Two toothed belts in a robot's wrist are tensioned by rollers that press on their backs, and this piece holds a roller and sets its position; at two a robot, that makes 2,000 a year. The roller has a 25 mm bore, is 20.6 mm wide and stands on a fixed post, 24 mm across, with an M8 screw through its middle; its axis must shift at least 8 mm across the belt, and it must not wander along its bore. The belt pushes with up to 400 N, the fitter works from above only, and a cover lies 30 mm above the roller's lower face.

Turning a pin about an off-centre screw gives fine adjustment without a slide. The M8 hole lies 5 mm off the axis, so half a turn shifts the roller 10 mm. The thinnest wall beside the hole is 12.5 − 5 − 4.5 = 3 mm.

The 25 mm shank is 21 mm long, 0.4 mm more than the roller. Post and 32 mm collar thus keep the roller in place without clamping it. Two flats, 27 mm apart, take a spanner from above while the screw is tightened. The screw's head sits in a 15 mm slot that opens at the collar's edge, and ends 28 mm above the roller's lower face, under the cover.

The belt tries to turn the piece with up to 400 N × 5 mm = 2 N m, which the clamped screw holds. It is turned from C45, then milled, drilled and blackened.

CAD program (CadQuery, mm):

```python
"""Idler eccentric."""

import cadquery as cq

LEAD_IN = 0.5
SEAT = 0.01
CLEARANCE = 9  # for the M8 screw
ROLLER_BORE, ROLLER_WIDTH = 25, 20.6
# a roller, between its post and the collar of an eccentric, tensions each wrist belt
THROW = 5
COLLAR = 32
FLATS = 27
HEAD = 6
SLOT = 15
SUNK = 0.5
END_PLAY = 0.4

seat_r = (ROLLER_BORE + SEAT) / 2
collar_r = COLLAR / 2
top = ROLLER_WIDTH + HEAD
floor = ROLLER_WIDTH - SUNK

# The turned seat and collar, with a lead-in at each edge
piece = (
    cq.Workplane("XZ")
    .polyline([
        (0, -END_PLAY),
        (seat_r - LEAD_IN, -END_PLAY),
        (seat_r, -END_PLAY + LEAD_IN),
        (seat_r, ROLLER_WIDTH),
        (collar_r - LEAD_IN, ROLLER_WIDTH),
        (collar_r, ROLLER_WIDTH + LEAD_IN),
        (collar_r, top - LEAD_IN),
        (collar_r - LEAD_IN, top),
        (0, top),
    ])
    .close()
    .revolve(360, (0, 0, 0), (0, 1, 0))
)

# spanner flats
flats = (
    cq.Workplane("XY", origin=(0, 0, floor))
    .pushPoints([(side * (FLATS / 2 + 11), 0) for side in (-1, 1)])
    .rect(22, COLLAR + 12)
    .extrude(HEAD + SUNK + 0.5)
)

# screw head's seat
head_seat = (
    cq.Workplane("XY", origin=(0, THROW + SLOT / 2, floor))
    .slot2D(2 * SLOT, SLOT, 90)
    .extrude(HEAD + SUNK + 0.5)
)

# screw
screw = (
    cq.Workplane("XY", origin=(0, THROW, floor + 0.3))
    .circle(CLEARANCE / 2)
    .extrude(-(ROLLER_WIDTH + 1.3))
)

result = piece.cut(flats).cut(head_seat).cut(screw)
```
